A robot charges itself by pushing a contact carrier out sideways on an electric push rod. The push rod is free to turn, so a second, parallel rod on the carrier stops it from twisting. This part guides that second rod.

Datum: the flat top of the push rod's case, on its centreline.
- The guided rod is stainless, 11.8 mm in diameter. Its axis is 23 mm above the datum, and it slides 150 mm at 15 mm/s.
- The case is 38 mm wide and has two M4 threads 27 mm apart across the rod, 12 mm deep.
- The carrier's hollow skirt slides over the part: 21 mm free to each side of the centreline, 46 mm above the datum.
- Side load from the rod: 40 N.
- No lubrication; dust, damp, -20 to +45 °C.
- 150 a year.

Dry sliding on stainless steel at low speed suits a plastic bearing, and acetal takes up less water than nylon, so the bore keeps its size. At 150 a year it is milled from a block; the whole part is the bearing, with no bush to fit.

The bore is reamed to 12 mm. That gives the 11.8 mm rod 0.2 mm of play, while 40 K of temperature change moves a 12 mm bore by only about 0.05 mm. The block is 36 mm long, three times the bore, so the rod does not cock. The pressure is 40 / (11.8 × 36) = 0.1 MPa, which hardly wears it.

It is 38 mm wide, like the case, and 35 mm high. This leaves 2 mm to the skirt at each side, and room for the screw heads above. Two 7 mm holes run from top to bottom, one on each side of the bore, with 4 mm of wall to the bore and 2 mm to the outside.

A steel sleeve, 4.3 × 7 × 35 mm, is pushed into each hole and takes the clamping load of its M4 screw. On bare acetal the screws would work loose: it creeps under their heads, and 40 K of cooling shrinks its 35 mm by about 0.14 mm more than the steel. A 9 mm washer under each head reaches over the sleeve and keeps the block down. In the cold the block can lift by that 0.14 mm, but the carrier's twist pushes it sideways, where the sleeves hold it. The long edges are rounded to only 1 mm, so that the washers lie flat. With the washer, an M4 × 45 screw reaches 9 mm into the 12 mm thread.

CAD program (OpenSCAD, mm):

```openscad
// Guide block.
//
// The origin lies on the guided rod's axis, halfway along the block; y points up and z along the rod.
// The top of the push rod's case, the datum, is at y = -23.

$fn = 96;
eps = 0.01;

SLEEVE_D = 7;  // steel sleeves 4.3 x 7 x 35, pushed in, take the clamping load of the M4 screws

width = 38;
bottom = -23;
top = 12;
length = 36;
corner_r = 1;  // leaves a flat face for the 9 mm washers
rod_bore_d = 12;
screw_spacing = 27;

module block() {
    linear_extrude(length, center = true)
        offset(r = corner_r)
            offset(delta = -corner_r)
                translate([-width / 2, bottom])
                    square([width, top - bottom]);
}

module guide_block() {
    difference() {
        block();

        cylinder(d = rod_bore_d, h = length + 2 * eps, center = true);

        for (x = [-screw_spacing / 2, screw_spacing / 2])
            translate([x, top + eps, 0])
                rotate([90, 0, 0])
                    cylinder(d = SLEEVE_D, h = top - bottom + 2 * eps);
    }
}

guide_block();
```
